This is the fixed magnet body of a spring-applied brake in a servo motor: with 24 V on its coil it must pull a steel armature against 73 N across a 0.10 mm gap, and 30,000 are needed a year for 120 °C in a dry housing. From the pole face rearward, it holds a ring coil of 15.4 to 22.4 mm diameter and 15.6 mm length whose leads leave sideways near the pole face, and six springs of 2.8 mm diameter, evenly spaced on a 26.8 mm circle, that give 12.2 N each when 8.1 mm long up to the armature. It sits in a 31.2 mm bore against a wall 18.5 mm behind the pole face, round a 7.5 mm turning shaft; on the same circle, in the middle of every second gap between springs, three M2 screws enter 4.1 mm from the front and three 4.5 mm from the rear. The bore leaves the coil's leads no way past the cup's side, so they turn forward through a 4 mm notch in the armature's edge, in the middle of a gap between springs that has no screw.

The magnetic path sets the section. The inner pole, from the 8.5 mm bore to 15.2 mm, has 125 mm² of face. The 2.5 mm back offers 2π x 7.6 x 2.5 = 119 mm² where the flux turns outward, so neither chokes the other much. The bore clears the shaft by 0.5 mm.

The coil groove is 16 mm deep and 3.7 mm wide. Cutting that from bar would be slow and wasteful at 30,000 a year, so the cup is pressed from soft-magnetic iron powder and sintered. The pole faces are then ground flat, because the gap is only 0.10 mm.

Spring pockets are 3 mm wide and 8 mm deep, which gives the springs their 8.1 mm across the open gap. They lie in the 4.2 mm outer wall, with 0.6 mm left on either side. Three holes run right through and are tapped M2 for 6 mm from both ends. One slot, 3 x 4.5 mm, lets the coil's leads out.

CAD program (CadQuery, mm):

```python
"""Brake cup."""

import math
import cadquery as cq

LEAD_IN = 0.3
TAP_DRILL = {1.6: 1.25, 2: 1.6, 2.5: 2.05, 3: 2.5}
BRAKE_D = 31
CUP_L = 18.5
CUP_BORE = 8.5
CUP_GROOVE, CUP_GROOVE_DEEP = (15.2, 22.6), 16
CUP_TAP, LEAD_SLOT_W, LEAD_SLOT_DEEP = 6, 3, 4.5
BRAKE_R = 13.4  # circle of spring pockets and M2 holes (SPACER_ANGLES)
SPACER_ANGLES = (60, 180, 300)
SPRING_ANGLES = range(30, 360, 60)
POCKET_D, POCKET_DEEP = 3, 8
NOTCH_W = 4
PUNCH_LAND = 0.2  # flat at the foot of a sintered chamfer


def polar(radius, angle):
    return radius * math.cos(math.radians(angle)), radius * math.sin(math.radians(angle))


def around(radius, angles):
    """Points on a circle."""
    return [polar(radius, a) for a in angles]


def cup_blank():
    """The sintered field cup, its pole faces at z = 0."""
    rim, edge = BRAKE_D / 2, CUP_L - LEAD_IN
    cup = (
        cq.Workplane("XZ")
        .polyline([(0, 0), (rim, 0), (rim, edge), (rim - PUNCH_LAND, edge), (rim - PUNCH_LAND - LEAD_IN, CUP_L), (0, CUP_L)])
        .close()
        .revolve(360, (0, 0), (0, 1))
    )
    groove = cq.Workplane("XY").circle(CUP_GROOVE[1] / 2).circle(CUP_GROOVE[0] / 2).extrude(CUP_GROOVE_DEEP)
    bore = cq.Workplane("XY").circle(CUP_BORE / 2).extrude(CUP_L)
    return cup.cut(groove).cut(bore)


pockets = cq.Workplane("XY").pushPoints(around(BRAKE_R, SPRING_ANGLES)).circle(POCKET_D / 2).extrude(POCKET_DEEP)

# M2 from both ends
spacers = around(BRAKE_R, SPACER_ANGLES)
drills = cq.Workplane("XY").pushPoints(spacers).circle(TAP_DRILL[2] / 2).extrude(CUP_L)
taps_low = cq.Workplane("XY").pushPoints(spacers).circle(1).extrude(CUP_TAP)
taps_high = cq.Workplane("XY", origin=(0, 0, CUP_L)).pushPoints(spacers).circle(1).extrude(-CUP_TAP)

# way out for the coil's leads
lead_slot = cq.Workplane("XY", origin=(BRAKE_R, 0, 0)).box(
    2 * NOTCH_W, LEAD_SLOT_W, LEAD_SLOT_DEEP, centered=(True, True, False)
)

result = cup_blank().cut(pockets).cut(drills).cut(taps_low).cut(taps_high).cut(lead_slot)
```
